Design the top half of a drone's nose, 60 a year. From the tip it runs aft to a joint at 960 mm, and it meets the lower half on the horizontal plane through the tip. The outside is 64 mm in half width and 41 mm high at 100 mm, 122 and 101 at 400, and 162 and 167 at 950.

Behind it sit a 110 mm radar lens and aerials working from 900 MHz to 2.4 GHz, which must see out. A flush hatch lies on top from 319 to 757 mm, 122 mm wide in front and 190 mm behind, with 11 mm corners. Four flush M4 countersunk screws hold the shell to the body at 940 mm, 62 and 149 mm each side of the centre line. Air pressure at the tip reaches 30 kPa, and it lives in sun and dust.

Radar and aerials rule out metal, so the shell is 4 mm polycarbonate, vacuum formed and then painted against the sun. The halves part at the widest line, so the shell lifts straight off its tool, and at 60 a year a forming tool is all it needs.

The 4 mm wall also suits the flush screws. A 9.2 mm countersink over a 4.5 mm hole goes 2.35 mm deep and leaves 1.65 mm of plastic under the head. In a 2 mm wall it would break through.

I rout the hatch opening after forming, 1 mm larger than the hatch all round, with 12 mm corners that keep cracks from starting. The rear rim stops at 959 mm, 1 mm short of the body's skin, so the two never butt. The edge on the parting plane is held back 0.09 mm for its half of the glue line.

CAD program (FreeCAD, mm):

```python
"""Nose upper shell."""

import math
import FreeCAD as App
import Part
from FreeCAD import Vector

BODY_ROWS = [
    (0, 0, 0, 0, 0, 0),
    (100, 64, 41, 48, 41, 48),
    (400, 122, 101, 86, 101, 86),
    (950, 162, 167, 116, 150, 114),
    (1700, 228, 205, 162, 117, 110),
    (2400, 368, 192, 190, 71, 76),
    (2850, 447, 160, 182, 61, 62),
    (3100, 507, 134, 163, 57, 56),
    (3350, 620, 108, 136, 56, 55),
    (3600, 735, 80, 102, 43, 42),
    (3830, 835, 44, 56, 22, 22),
    (4020, 915, 1, 1, 1, 1),
]
SPINE_WIDTH = 260  # the raised middle fades into the wing over this half width
NOSE_END = 960
RADOME_WALL = 4  # the nose passes the aerials' waves and the hatches carry no flight loads, so both are formed in plastic
SEAM = 1
JOINT_GAP = 0.18  # glue line between the rims of two shells
SKIRT = 20  # a skin's pattern runs on this far under the parting plane
NOSE_HATCH = [(318, 62), (758, 96)]
HATCH_CORNER = 12
NOSE_SCREW_X = 940
NOSE_SCREW_TURNS = (-0.75, -0.25, 0.25, 0.75)
CLEAR = {2: 2.4, 3: 3.4, 4: 4.5, 5: 5.5, 6: 6.6, 8: 9, 10: 10.5}  # clearance holes by thread
SINK = 9.2  # for ISO 10642 M4


def tan(degrees):
    return math.tan(math.radians(degrees))


def steps(start, end, count):
    return [start + (end - start) * k / count for k in range(count + 1)]


def faired(rows):
    """A batten through each column of the rows, as a function of the first column."""
    xs, columns = [row[0] for row in rows], []
    h = [b - a for a, b in zip(xs, xs[1:])]
    for ys in list(zip(*rows))[1:]:
        bend = [0.0] * len(xs)
        for _ in range(40):
            for i in range(1, len(h)):
                kink = (ys[i + 1] - ys[i]) / h[i] - (ys[i] - ys[i - 1]) / h[i - 1]
                bend[i] = (6 * kink - h[i - 1] * bend[i - 1] - h[i] * bend[i + 1]) / (2 * (h[i - 1] + h[i]))
        columns.append((ys, bend))

    def row_at(x):
        i = min(max(sum(q <= x for q in xs) - 1, 0), len(h) - 1)
        b = (x - xs[i]) / h[i]
        a = 1 - b
        return [a * ys[i] + b * ys[i + 1] + ((a ** 3 - a) * m[i] + (b ** 3 - b) * m[i + 1]) * h[i] ** 2 / 6 for ys, m in columns]

    return row_at


body_row = faired([(math.sqrt(row[0]), *row[1:]) for row in BODY_ROWS])


def body_point(x, a):
    """The point of the upper half at station x; a runs from -1 to 1 across the half."""
    width, back, _, back_edge, _ = body_row(math.sqrt(x))
    y = width * math.sin(a * math.pi / 2)
    z = math.cos(a * math.pi / 2) * (back_edge + (back - back_edge) * math.exp(-(y / SPINE_WIDTH) ** 2))
    return Vector(x, y, z)


def normal(x, a):
    p = body_point(x, a)
    u = (body_point(x + 1e-4, a) - p) * 1e4
    v = (body_point(x, a + 1e-6) - p) * 1e6
    return u.cross(v).normalize()


def under(x, a, depth):
    """The point of station x that lies so deep under the surface."""
    t, p = x, body_point(x, a)
    for _ in range(6 if depth else 0):
        p = body_point(t, a) - normal(t, a) * depth
        t = max(t + x - p.x, 1e-3)
        if abs(x - p.x) < 1e-3:
            break
    p.x = x
    return p


def hull(end, depth=0, skirt=0):
    """All that lies deeper than depth in the upper half; a skirt carries it on past the parting plane."""
    wires = []
    for s in steps(0.4, math.sqrt(end - depth), 22):
        points = [under(depth + s * s, a, depth) for a in steps(-1, 1, 28)]
        first, last = points[0], points[-1]
        first.z = last.z = -0.05 if skirt else 0
        rim = [last, first]
        if skirt:
            flare = skirt * tan(4)
            rim[1:1] = [Vector(last.x, last.y + flare, -skirt), Vector(first.x, first.y - flare, -skirt)]
        curve = Part.BSplineCurve()
        curve.interpolate(Points=points, Parameters=[float(k) for k in range(len(points))])
        wires.append(Part.Wire([curve.toShape(), *(Part.LineSegment(a, b).toShape() for a, b in zip(rim, rim[1:]))]))
    return Part.makeLoft(wires, True, False, False, 8)


def parting():
    """The glue line between two half shells."""
    return Part.makeBox(2 * NOSE_END, 2 * NOSE_END, JOINT_GAP, Vector(-NOSE_END / 2, -NOSE_END, -JOINT_GAP / 2))


def hatch_prism(edge):
    right = [Vector(x, y, 0) for x, y in edge]
    left = [Vector(x, -y, 0) for x, y in edge]
    outline = Part.makePolygon([*left, *right[::-1], left[0]])
    prism = Part.Face(outline).extrude(Vector(0, 0, 300))
    corners = [e for e in prism.Edges if e.BoundBox.ZLength > 1]
    return prism.makeFillet(HATCH_CORNER, corners)


def countersunk_hole(place, out, radius, sink_radius, depth, angle):
    hole = Part.makeCylinder(radius, depth, place, -out)
    sink = Part.makeCone(sink_radius, 0, sink_radius / tan(angle / 2), place, -out)
    access = Part.makeCylinder(sink_radius, depth, place, out)
    return hole.multiFuse([sink, access])


nose_end = NOSE_END - SEAM
shell = hull(nose_end).cut(hull(nose_end + SKIRT, RADOME_WALL, SKIRT))
shell = shell.cut(parting())
shell = shell.cut(hatch_prism(NOSE_HATCH))
for a in NOSE_SCREW_TURNS:
    place, out = body_point(NOSE_SCREW_X, a), normal(NOSE_SCREW_X, a)
    shell = shell.cut(countersunk_hole(place, out, CLEAR[4] / 2, SINK / 2, 8, 90))

result = shell
Part.show(result)
```
